Service shops open the back of this servo motor to reach its plugs and resolver, then close it again to IP55. Design the cover, for 3,000 motors a year.

The housing's rear face is 118.7 mm square with a recess about 22 mm deep at each corner. Its register is 108 mm across and 7.5 mm deep, with a lead-in that opens it to 110 mm at the face. Four M4 threads, 10 mm deep, lie at (±29, ±53) from the shaft's axis. The shaft's tail turns at up to 2,000 rpm and stands 4.5 mm out of the joint face.

The cover carries no load beyond knocks in handling. It runs at up to 125 °C. After years in service and a coat of paint, it must still come off without damage to the sealing faces.

Knocks, 125 °C and a sealed register call for metal with one accurate side. The cover is gravity die-cast in A356, then turned on the joint side only and drilled.

It stands 10 mm high with a 4 mm wall. The inside is therefore 6 mm deep and clears the turning tail by 1.5 mm. A spigot 7 mm long enters the register and carries a 2 mm O-ring in its groove. It is 107.9 mm across: it centres nothing that turns, so 0.1 mm of play makes it easy to fit.

The four screw heads sit in counterbores 8 mm wide and 4.5 mm deep. Outside, the walls have 1.5° of draft and follow the housing's outline.

For opening, the joint has a notch at the top and one at the bottom, 8 mm wide and 1.5 mm high. Both begin 55.8 mm from the axis, outside the register's lead-in, so a blade can't reach the seal.

The part in FreeCAD (millimetres):

```python
"""Rear cover."""

import math

import FreeCAD as App
import Part
from FreeCAD import Vector

WIDTH = 120
LEDGE = 38  # from the axis to the walls of the corner recesses
RECESS_R = 12
EDGE_R = 1.5
BRAKE_HOUSING_L = 61
COVER_L = 10
PRY_W, PRY_H, PRY_FROM = 8, 1.5, 55.8  # notches for a blade at the top and bottom of the cover's joint
STOCK = 1.2
CAST_R = 1.5
LONG_DRAFT = 0.6
COVER_DRAFT = 1.5
CORE_DRAFT = 2
LEAD = 0.5
EAR_FAR, EAR_NEAR = 53, 29
TIE_HOLES = [(x, y) for y in (EAR_FAR, -EAR_FAR) for x in (EAR_NEAR, -EAR_NEAR)]
CLEAR = {2.5: 2.9, 3: 3.4, 4: 4.5, 5: 5.5, 6: 6.6}
SINK = {4: (8, 4.5), 5: (9, 6), 6: (10.5, 6.5)}  # counterbores: diameter, depth
COVER_M = 4
GLAND_DEPTH = 1.5
GLAND_W = 2.7
SPIGOT_D, SPIGOT_BORE, SPIGOT_L, GLAND_AT = 108, 99, 7, 2
COVER_PLAY = 0.1


def slope(angle):
    return math.tan(math.radians(angle))


def outline(points, z=0):
    """A polygon; a third number rounds that corner."""
    corners = [Vector(p[0], p[1], z) for p in points]
    arcs, ends = [], []
    for i, point in enumerate(points):
        corner = corners[i]
        if len(point) < 3:
            arcs.append(None)
            ends.append((corner, corner))
            continue
        radius = point[2]
        back = (corners[i - 1] - corner).normalize()
        ahead = (corners[(i + 1) % len(corners)] - corner).normalize()
        half = back.getAngle(ahead) / 2
        reach = radius / math.tan(half)
        start, end = corner + back * reach, corner + ahead * reach
        middle = corner + (back + ahead).normalize() * (radius / math.sin(half) - radius)
        arcs.append(Part.Arc(start, middle, end).toShape())
        ends.append((start, end))
    edges = []
    for i, arc in enumerate(arcs):
        if arc:
            edges.append(arc)
        edges.append(Part.LineSegment(ends[i][1], ends[(i + 1) % len(ends)][0]).toShape())
    return Part.Wire(edges)


def turned(points):
    """A turned shape, from the (diameter, z) corners of half its section."""
    face = Part.Face(outline([(d / 2, *rest) for d, *rest in points]))
    face = face.rotated(Vector(0, 0, 0), Vector(1, 0, 0), 90)
    return face.revolve(Vector(0, 0, 0), Vector(0, 0, 1), 360)


def body_corners(shrink=0.0, inset=0.0):
    """The square section with its four recesses; inset also tightens the outer corners."""
    far, near = WIDTH / 2 - shrink - inset, LEDGE - shrink - inset
    edge_r = EDGE_R - inset
    quarter = [(far, near, edge_r), (near, near, RECESS_R + shrink + inset), (near, far, edge_r)]
    return [(c * x - s * y, s * x + c * y, r) for c, s in ((1, 0), (0, 1), (-1, 0), (0, -1)) for x, y, r in quarter]


def spigot_profile(face, way, play):
    """A spigot with an O-ring groove, from its tip to the face that it stands on."""
    d, root = SPIGOT_D - play, SPIGOT_D - 2 * GLAND_DEPTH
    rows = [(d - 2 * LEAD, SPIGOT_L), (d, SPIGOT_L - LEAD), (d, GLAND_AT + GLAND_W), (root, GLAND_AT + GLAND_W), (root, GLAND_AT), (d, GLAND_AT), (d, 0)]
    return [(size, face + way * z) for size, z in rows]


def raw_spigot(face, way):
    """The ring that is cast for a spigot, with a fillet at its outer foot."""
    tip, under, raw, bore = face + way * SPIGOT_L, face - way, SPIGOT_D + 2 * STOCK, SPIGOT_BORE - 2
    return turned([(bore - 0.6, under), (raw + 4, under), (raw + 4, face), (raw + 0.6, face, CAST_R), (raw, tip), (bore, tip)])


def spigot_cut(face, way, play):
    tip, past, wide = face + way * SPIGOT_L, face + way * (SPIGOT_L + 2 * STOCK), 1.5 * WIDTH
    return turned([(SPIGOT_BORE - 4, tip), *spigot_profile(face, way, play), (wide, face), (wide, past), (SPIGOT_BORE - 4, past)])


COVER_WALL = 4


def pry_notches():
    depth = PRY_H + STOCK + CAST_R
    notches = []
    for y in (PRY_FROM + PRY_W / 2, -PRY_FROM - PRY_W / 2):
        wires = []
        for z, grow in ((PRY_H - depth, depth * slope(CORE_DRAFT)), (PRY_H, 0)):
            half, radius = PRY_W / 2 + grow, CAST_R + grow
            corners = [(half, y - half, radius), (half, y + half, radius), (-half, y + half, radius), (-half, y - half, radius)]
            wires.append(outline(corners, z))
        notches.append(Part.makeLoft(wires, True, True))
    return notches


def cover_casting():
    tip, floor = -SPIGOT_L - STOCK, COVER_L - COVER_WALL
    shrink = (BRAKE_HOUSING_L + STOCK) * slope(LONG_DRAFT)
    inset = (COVER_L + STOCK) * slope(COVER_DRAFT)
    casting = Part.makeLoft([outline(body_corners(shrink), -STOCK), outline(body_corners(shrink, inset), COVER_L)], True, True)
    casting = casting.makeFillet(1, [e for e in casting.Edges if e.CenterOfMass.z > COVER_L - 0.01])
    casting = casting.fuse(raw_spigot(-STOCK, -1)).removeSplitter()
    casting = casting.cut(turned([(0, tip), (SPIGOT_BORE + 1, tip), (SPIGOT_BORE, floor, 2), (0, floor)]))
    for notch in pry_notches():
        casting = casting.cut(notch)
    return casting


cover = cover_casting().cut(spigot_cut(0, -1, COVER_PLAY))
sink_d, sink_depth = SINK[COVER_M]
for x, y in TIE_HOLES:
    hole = Part.makeCylinder(CLEAR[COVER_M] / 2, COVER_L + 2, Vector(x, y, -1))
    sink = Part.makeCylinder(sink_d / 2, sink_depth + 1, Vector(x, y, COVER_L - sink_depth))
    cover = cover.cut(hole.fuse(sink))

result = cover.removeSplitter()
Part.show(result)
```
